Three rounded covers close the right front of an instrument cabinet: a hinged door above, a fixed cover, and a door below. We need the frame behind them, which hides the sheet metal and closes the top.

Datum: lower left corner of the bay on the cabinet's steel front; x right, z up, y forward. The bay is 137 x 570 mm.

- M3 nuts in the steel: x 10 and 122, z 29, 297 and 545.
- Hinge feet stand at y = 3, screwed from behind at x 114.3, z 74, 106, 411 and 443. Hinge friction is 0.8 N m.
- Cover rims: y = 13. The upper door ends at z 565; its face is at y = 75, its right corner has a 45 radius.
- To pass through: a syringe drive, x 21 to 95, z 290 to 525; four 11 mm posts at x 24 and 96, z 199 and 253; a hand below z 160.
- A nut 6.3 across stands proud at x 10, z 480.
- The top cover's screw enters at x 60, z 558.

2,000 a year.

This is a large visible shape with a matching corner, so I mould it in flame-retardant ABS. Its flat back lies on the mould's parting, and everything else draws forward.

The base is a 3 mm plate, so the hinge feet land at y = 3 and their screws clamp plate and steel together. The steel carries the doors. A lip round the edge rises to y = 8. It stiffens the long plate and stays 5 behind the covers' rims.

Three windows, each 89 wide, let through the hand, the posts and the syringe drive. The bars left between them tie the sides together.

A cap at the top, from z 566 to 570, reaches forward to y = 75 with the door's 45 radius, and leaves 1 above the door. It is 4 thick at the root, and draft thins it to about 2.4 at the front.

Screw holes are 4.2, loose enough for a moulding this long. A 7.5 hole clears the proud nut.

CAD program (CadQuery, mm):

```python
"""Bay frame. Drawn from the cabinet's origin, with y running back: the brief's x is x - 308 here, its y is 75 - y, and its z is z - 15."""

from math import radians, tan
import cadquery as cq


def grid(us, vs):
    return [(u, v) for u in us for v in vs]


WIDTH = 445
HEIGHT = 585
FLOOR, FRONT = 15, 75  # underside of the chassis; face of the front frame
WALL = 3.0
DRAFT = 0.6
BAY_X = (308, WIDTH)
BAY_LIP = 67
CORNER = 45
BAY_WINDOWS = [((324, 413), (30, 176)), ((324, 413), (206, 290)), ((324, 413), (304, 566))]
BAY_SCREWS, SYRINGE_STAY = grid((318, 430), (44, 312, 560)), (318, 495)
HINGE_FOOT = grid((15,), (-16, 16))
SYRINGE_HINGE = (437.3, 58, 442)
LOWER_HINGE = (437.3, 58, 105)
TOP_CATCH = (368, 573)


def foot_holes(hinge):
    return [(hinge[0] - out, hinge[2] + along) for out, along in HINGE_FOOT]


lean = tan(radians(DRAFT))
width, height = BAY_X[1] - BAY_X[0], HEIGHT - FLOOR
mid_x, mid_z = sum(BAY_X) / 2, (FLOOR + HEIGHT) / 2

# A cover's plan with a large radius at its right front corner.
plan = (
    cq.Workplane("XY", origin=(0, 0, HEIGHT - 10))
    .polyline([
        (BAY_X[0] - 10 * lean, FRONT + 10),
        (BAY_X[0] + FRONT * lean, 0),
        (BAY_X[1] - FRONT * lean, 0),
        (BAY_X[1] + 10 * lean, FRONT + 10),
    ])
    .close()
    .extrude(20)
)
plan = plan.edges("|Z").edges("<Y").edges("<X").fillet(2)
plan = plan.edges("|Z").edges("<Y").edges(">X").fillet(CORNER)

thinning = (FRONT + 1) * lean
cap = (
    cq.Workplane("YZ", origin=(BAY_X[0] - 8, 0, 0))
    .polyline([
        (FRONT, HEIGHT - 4),
        (FRONT, HEIGHT),
        (-1, HEIGHT - thinning),
        (-1, HEIGHT - 4 + thinning),
    ])
    .close()
    .extrude(width + 16)
    .intersect(plan)
)

outline = cq.Sketch().rect(width, height).vertices().fillet(2.5)
frame = (
    cq.Workplane("XZ", origin=(mid_x, FRONT, mid_z))
    .placeSketch(outline)
    .extrude(FRONT - BAY_LIP, taper=DRAFT)
)

wall = WALL - 0.4
inner = cq.Sketch().rect(height - 2 * wall, width - 2 * wall).vertices().fillet(1)
pocket = (
    cq.Workplane("ZX", origin=(mid_x, BAY_LIP, mid_z))
    .placeSketch(inner)
    .extrude(FRONT - WALL - BAY_LIP, taper=DRAFT)
)
frame = frame.cut(pocket).union(cap)

for xs, zs in BAY_WINDOWS:
    window = (
        cq.Workplane("XZ", origin=(sum(xs) / 2, FRONT, sum(zs) / 2))
        .rect(xs[1] - xs[0], zs[1] - zs[0])
        .extrude(WALL + 1)
        .edges("|Y")
        .fillet(3)
    )
    frame = frame.cut(window)

face = cq.Workplane("XZ", origin=(0, FRONT, 0))
screws = BAY_SCREWS + [TOP_CATCH] + foot_holes(SYRINGE_HINGE) + foot_holes(LOWER_HINGE)
frame = frame.cut(face.pushPoints(screws).circle(4.2 / 2).extrude(WALL))
frame = frame.cut(face.pushPoints([SYRINGE_STAY]).circle(7.5 / 2).extrude(WALL))

result = frame
```
